Two stacked valves, a vacuum generator and a circuit board ride under a sheet-metal cover on a robot's forearm, and need a common floor that can be fitted out on the bench and then bolted down. From the cover's centre, with x along the arm, the forearm has M5 threads at x ±140, y −1 and 31 mm, on a pad that reaches from about y −18 to 54 mm, and a 30 mm grommet for the leads belongs at (91, 18). The cover, 336 × 110 mm over its feet, takes M4 screws at (±161.5, ±38), the generator M4 at (−74, 38) and (−24, 38), the valves M3 at (−128.5, −39) and (−93.5, −39), and the board four 4.2 mm press-in stand-offs at x −17 and 75, y −45 and −7; 300 are made a year, and the deburring tumbler takes 250 mm at most.

All the fixings sit in one plane, so a flat S235 plate, laser-cut, does the job without bends or welding. It measures 336 × 112 mm, as long as the cover over its feet and 1 mm wider on each side.

It is 5 mm thick because it carries its own threads: seven turns for M4 and ten for M3, without nuts that would be out of reach once the plate is on the arm. The thickness also carries the 38 mm strip beside the pad, where the valves' screws and the board's outer stand-offs are.

The laser cuts the outline, the 30 mm lead hole and the four 5.5 mm holes for the forearm's screws. The threads and the 4.2 mm press holes are then made in a jig. The plate is too long for the tumbler, so the mill breaks its outer edge by 0.3 mm on both faces before powder coating.

CAD program (build123d, mm):

```python
"""Valve plate. x and y count from the forearm's own origin, so the cover's centre lies at BOX_AT, (-329, -18); the underside is at z = 0."""

import math
from collections import namedtuple
from build123d import *

def polar(r, angle, about=(0, 0)):
    return (about[0] + r * math.cos(math.radians(angle)), about[1] + r * math.sin(math.radians(angle)))


def corners_of(a, b, about=(0, 0)):
    return [(about[0] + i * a, about[1] + j * b) for i, j in ((1, 1), (-1, 1), (-1, -1), (1, -1))]


LEAD = 0.5  # lead-in chamfer of seats and shafts
BREAK = 0.3  # chamfer on the plate's outer edge, on both faces
CLEAR = {3: 3.4, 4: 4.5, 5: 5.5, 6: 6.6, 8: 9, 10: 11, 12: 13.5}
PITCH = {3: 0.5, 4: 0.7, 5: 0.8, 6: 1, 8: 1.25, 10: 1.5, 12: 1.75}
BOX = (304, 110, 84)
BOX_AT = (-329, -18)
BOX_FOOT = 16
VALVE_PLATE = (BOX[0] + 2 * BOX_FOOT, BOX[1] + 2, 5)
PLATE_SCREWS = corners_of(140, 16, (BOX_AT[0], -3))
FOOT_SCREWS = corners_of(BOX[0] / 2 + 9.5, 38, BOX_AT)
CABLE_PORT, CABLE_PORT_D = (-238, 0), 30  # from the box into the forearm
WINDOW_X = -378
VALVE_AT = (-440, -48)
VALVE_HOLES = [(-17.5, -9), (17.5, -9)]
EJECTOR_AT = (WINDOW_X, 20)
EJECTOR_HOLES = [(-25, 0), (25, 0)]
BOARD_AT = (-300, -44)
BOARD_HOLES = corners_of(46, 19)
WAYS = {"+X": (1, 0, 0), "-X": (-1, 0, 0), "+Y": (0, 1, 0), "-Y": (0, -1, 0), "+Z": (0, 0, 1), "-Z": (0, 0, -1)}


def side(y):
    """A sketch plane for (x, z) at y. It faces -y."""
    return Plane.XZ.offset(-y)


def level(z):
    return Plane.XY.offset(z)


def spans(circles, inset=0):
    """The straights of a belt run anticlockwise round circles (x, y, r); it passes inside those with a negative r."""
    out = []
    for (x0, y0, r0), (x1, y1, r1) in zip(circles, circles[1:] + circles[:1]):
        way = math.degrees(math.atan2(y1 - y0, x1 - x0) - math.asin((r1 - r0) / math.hypot(x1 - x0, y1 - y0)))
        out.append((polar(r0 - inset, way - 90, (x0, y0)), polar(r1 - inset, way - 90, (x1, y1)), way))
    return out


def belt(circles, inset=0):
    """The face inside that belt."""
    runs, edges = spans(circles, inset), []
    for (x, y, r), (_, start, way_in), (end, stop, way_out) in zip(circles, runs[-1:] + runs, runs):
        if r:
            turn = (way_out - way_in) % 360 if r > 0 else -((way_in - way_out) % 360)
            edges.append(Edge.make_three_point_arc(start, polar(r - inset, way_in + turn / 2 - 90, (x, y)), end))
        edges.append(Edge.make_line(end, stop))
    return Face(Wire(edges))


def pad(w, h, r, at=(0, 0)):
    return [(*spot, r) for spot in corners_of(w / 2 - r, h / 2 - r, at)]


def point(face, at, spot):
    """The point at a spot of the plane that lies square to face, at the coordinate at."""
    out = list(spot)
    out.insert("XYZ".index(face[1]), at)
    return Vector(*out)


Cut = namedtuple("Cut", "name kind face at spots d depth more")


def tapped(name, face, at, spots, d, depth, pitch=None, through=False):
    return Cut(name, "tap", face, at, spots, d, depth, {"pitch": pitch or PITCH[d], "through": through})


def reamed(name, face, at, spots, d, depth, through=True):
    return Cut(name, "ream", face, at, spots, d, depth, {"through": through})


def machine(cuts):
    tools = []
    for cut in cuts:
        inward = -Vector(WAYS[cut.face])
        for spot in cut.spots:
            top = point(cut.face, cut.at, spot)
            if cut.kind == "flat":
                plane = {"X": Plane.YZ.offset, "Y": side, "Z": level}[cut.face[1]](cut.at)
                tools.append(Solid.extrude(plane * belt(pad(*cut.d, spot)), inward * cut.depth))
                continue
            r, core, lead = cut.d / 2, cut.more.get("island", 0) / 2, LEAD * cut.more.get("seat", False)
            profile = [(core + lead, 0), (r + lead, 0), (r, lead), (r, cut.depth), (core, cut.depth), (core, lead)] if core else [(0, 0), (r + lead, 0), (r, lead), (r, cut.depth), (0, cut.depth)]
            if core:
                profile[0] = (core - lead, 0)
            if cut.kind == "tap" and not cut.more["through"]:
                pilot, floor = r - cut.more["pitch"] / 2, cut.depth + 2.5 * cut.more["pitch"]
                profile[-1:] = [(pilot, cut.depth), (pilot, floor), (0, floor)]
            if cut.kind == "drill" and not cut.more["through"]:  # the drill's point
                profile[-1] = (0, cut.depth + 0.3 * cut.d)
            if cut.kind == "ream" and not cut.more["through"]:  # the drill goes deeper than the reamer
                pilot = r - (0.1 if cut.d < 12 else 0.15)
                profile[-1:] = [(pilot, cut.depth), (pilot, cut.depth + 1), (0, cut.depth + 1)]
            section = Face(Wire.make_polygon(list(dict.fromkeys(profile))))
            tools.append(Plane(top, z_dir=inward) * Solid.revolve(Plane.XZ * section, 360, Axis.Z))
    if tools:
        add(tools, mode=Mode.SUBTRACT)


def shifted(spots, by):
    return [(a + by[0], b + by[1]) for a, b in spots]


def valve_plate_face():
    return belt(pad(*VALVE_PLATE[:2], 3, BOX_AT))


VALVE_PLATE_HOLES = [(PLATE_SCREWS, CLEAR[5]), ([CABLE_PORT], CABLE_PORT_D)]
VALVE_PLATE_CUTS = [tapped("box and ejector screws", "+Z", VALVE_PLATE[2], FOOT_SCREWS + shifted(EJECTOR_HOLES, EJECTOR_AT), 4, VALVE_PLATE[2], through=True),
                    tapped("valve screws", "+Z", VALVE_PLATE[2], shifted(VALVE_HOLES, VALVE_AT), 3, VALVE_PLATE[2], through=True),
                    reamed("stand-offs", "+Z", VALVE_PLATE[2], shifted(BOARD_HOLES, BOARD_AT), 4.2, VALVE_PLATE[2])]
outline = valve_plate_face()
thick = VALVE_PLATE[2]
holes = VALVE_PLATE_HOLES
windows = ()
cuts = VALVE_PLATE_CUTS
edge = BREAK

with BuildPart() as plate:
    extrude(outline, thick, dir=(0, 0, 1))
    if edge:
        chamfer(plate.faces().filter_by(Plane.XY).edges(), edge)
    for spots, d in holes:
        with Locations(*spots):
            Cylinder(d / 2, 3 * thick, mode=Mode.SUBTRACT)
    for window in windows:
        extrude(window, thick, dir=(0, 0, 1), mode=Mode.SUBTRACT)
    machine(cuts)

result = plate.part
```
